The base and shoulder joints of a picking robot's arm each turn on one crossed roller bearing. This part holds it in the link and centres the gear on it. Distances run back from its front face.
- Bearing 30 × 55 × 10, up to 0.075 under width, front at 2.5. Its outer ring must have no play.
- Clamp ring 70.95 across, 2.5 thick, flush with the front, bedded in flange sealant; eight M3 × 8 on a 61 circle.
- Link: 83 outside, bore 76, mouth at 7; six radial M3 × 8 at 11.
- Gear ring: face at 25, spigot 64.99 × 1.5; six M3 on a 70 circle, midway between the radial ones, enter 7 deep; two opposite 3 mm dowels on that circle, each 15° clockwise of a screw as seen from the front, 5 deep.
- The gear's cup, 63 across, turns from 15.6 back. A nut 40 across turns behind the bearing, from 12.5 to 14.7.
- Peak torque 105 N m.
- The front 7 mm is seen, and meets humid greenhouse air.
- 100 a year.

Everything here is round and must share one axis, so I turn it from 6061-T6 bar and drill it in a jig. The band that shows is painted.

The bearing sits in a 55 mm pocket against a solid shoulder, 2.2 mm thick with a 50 mm bore that clears the nut. The pocket is 9.9 mm deep. Even the thinnest bearing, at 9.925, stands proud of it, so the clamp ring always presses on the bearing and not on the housing. That leaves only 0.025 mm, so the depth must be held between 9.85 and 9.90. Flange sealant fills the gap that stays under the ring.

Behind the shoulder a 65 mm bore takes the gear's spigot and leaves 1 mm round the turning cup. Outside, a 75.97 mm spigot slides into the link.

At peak torque each radial screw carries 105 / 0.038 / 6 = 460 N, which M3 bears easily. All threads are blind. The clamp screws' holes leave 1.5 mm to the bearing seat, and that is the thinnest wall beside it.

CAD program (CadQuery, mm):

```python
"""Bearing housing L."""

import cadquery as cq

PITCH = {2: 0.4, 2.5: 0.45, 3: 0.5, 4: 0.7, 5: 0.8, 6: 1, 8: 1.25, 10: 1.5, 12: 1.75, 16: 2}  # ISO 261, coarse
LEAD = 0.3  # lead-in chamfer of small bores and spigots
SLIP = 0.03
BOND = 0.05
RING_DEPTH = 0.5
SCREWS = 6
MOTOR_WALL = 3
BELL_PLATE = 2.5
CLAMP_THICK, CLAMP_NIP, CLAMP_SCREWS, CLAMP_TURN, BACK_SHOULDER = 2.5, 0.1, 8, 22.5, 2.2
HUB_NOSE = 2.4
GRIP_SHIM = 0.1
DOWEL_TURN = 15
STACK_TURN = 30

skin = 83  # outside diameter of the links
band = 7  # width of the white band
bore = 76  # seat in the link
flange = 8  # thickness of the output flange
screw = 3  # thread of the radial, clamp and output screws
length = 8  # and their length
bearing = (30, 55, 10)  # crossed roller bearing: bore, outside, width
cup = (63, 17, 34, 3, 22.5)  # flexspline: outside, height, boss, its thickness, bolt circle
spline = (65, 7, 70)  # circular spline: pilot, width, bolt circle
bolt = (3, 45)  # stack screws: thread, length
dowel = (3, 10)  # pins in the circular spline: diameter, length
motor = (56, 39, 16, 3.5, 30)  # stator outside, stator bore, stack, end winding, rotor bore

# Stations along the axis, from the flange to the board.
edge = flange / 2  # from a link's mouth to its radial screws
row = -band - edge
ring_back = -CLAMP_THICK - bearing[2]
hub_end = ring_back - HUB_NOSE
boss = hub_end - GRIP_SHIM
motor_face = boss - cup[1]
split = motor_face + spline[1]
stack = motor_face - MOTOR_WALL - 0.7 - motor[3]
bell = stack - motor[2] - motor[3] - 1.8
back = bell - BELL_PLATE
# Sizes that follow from the others.
clamp_circle = bearing[1] + screw + 3
clamp = clamp_circle + 10
dowel_depth = dowel[1] / 2 + 0.5
stack_thread = back + bolt[1] - split + 1
radial_thread = length - (skin - bore) / 2 + RING_DEPTH + 1
clamp_thread = length - CLAMP_THICK - CLAMP_NIP + 0.8


def turned(*points):
    """A solid turned about Z from an outline through points (radius, z)."""
    return cq.Workplane("XZ").polyline(points).close().revolve(360, (0, 0, 0), (0, 1, 0))


def tapped(d, depth, run_out=2.5):
    """What a blind tapped hole takes away below z = 0: the thread, then some pitches of tap drill."""
    core, end = d - PITCH[d], -depth - run_out * PITCH[d]
    return turned((0, 0), (d / 2, 0), (d / 2, -depth), (core / 2, -depth), (core / 2, end), (0, end - 0.3 * core))


def reamed(d, depth):
    """What a blind dowel hole takes away below z = 0."""
    return turned((0, 0), (d / 2, 0), (d / 2, -depth), (0, -depth - 0.3 * d))


def circle_of(tool, diameter, z, count, turn=0):
    """Copies of a tool on a bolt circle at height z."""
    shape = tool.val()
    return (
        cq.Workplane("XY", origin=(0, 0, z))
        .polarArray(diameter / 2, turn, 360, count)
        .eachpoint(lambda loc: shape.moved(loc), True)
    )


# Holds the crossed roller bearing against a solid shoulder, and centres the circular spline.
# Its front face lies on z = 0, and distances back from it run toward -z.
seat, floor, wall, spigot = bearing[1], -CLAMP_THICK - CLAMP_NIP, ring_back - BACK_SHOULDER, bore - SLIP

housing = turned(
    (clamp / 2, -LEAD),
    (clamp / 2 + LEAD, 0),
    (skin / 2 - LEAD, 0),
    (skin / 2, -LEAD),
    (skin / 2, -band),
    (spigot / 2, -band),
    (spigot / 2, split + LEAD),
    (spigot / 2 - LEAD, split),
    (spline[0] / 2 + LEAD, split),
    (spline[0] / 2, split + LEAD),
    (spline[0] / 2, wall),
    ((seat - 5) / 2, wall),
    ((seat - 5) / 2, ring_back),
    (seat / 2, ring_back),
    (seat / 2, floor - LEAD),
    (seat / 2 + LEAD, floor),
    (clamp / 2, floor),
)

clamp_hole = tapped(screw, clamp_thread)
stack_hole = tapped(bolt[0], stack_thread).rotate((0, 0, 0), (1, 0, 0), 180)
# Dowels help the screws with the torque: two between circular spline and bearing housing.
dowel_hole = reamed(dowel[0] + BOND, dowel_depth).rotate((0, 0, 0), (1, 0, 0), 180)
radial_hole = tapped(screw, radial_thread).rotate((0, 0, 0), (0, 1, 0), 90)

result = (
    housing
    .cut(circle_of(clamp_hole, clamp_circle, floor, CLAMP_SCREWS, CLAMP_TURN))
    .cut(circle_of(stack_hole, spline[2], split, SCREWS, STACK_TURN))
    .cut(circle_of(dowel_hole, spline[2], split, 2, DOWEL_TURN))
    .cut(circle_of(radial_hole, bore, row, SCREWS))
)
```
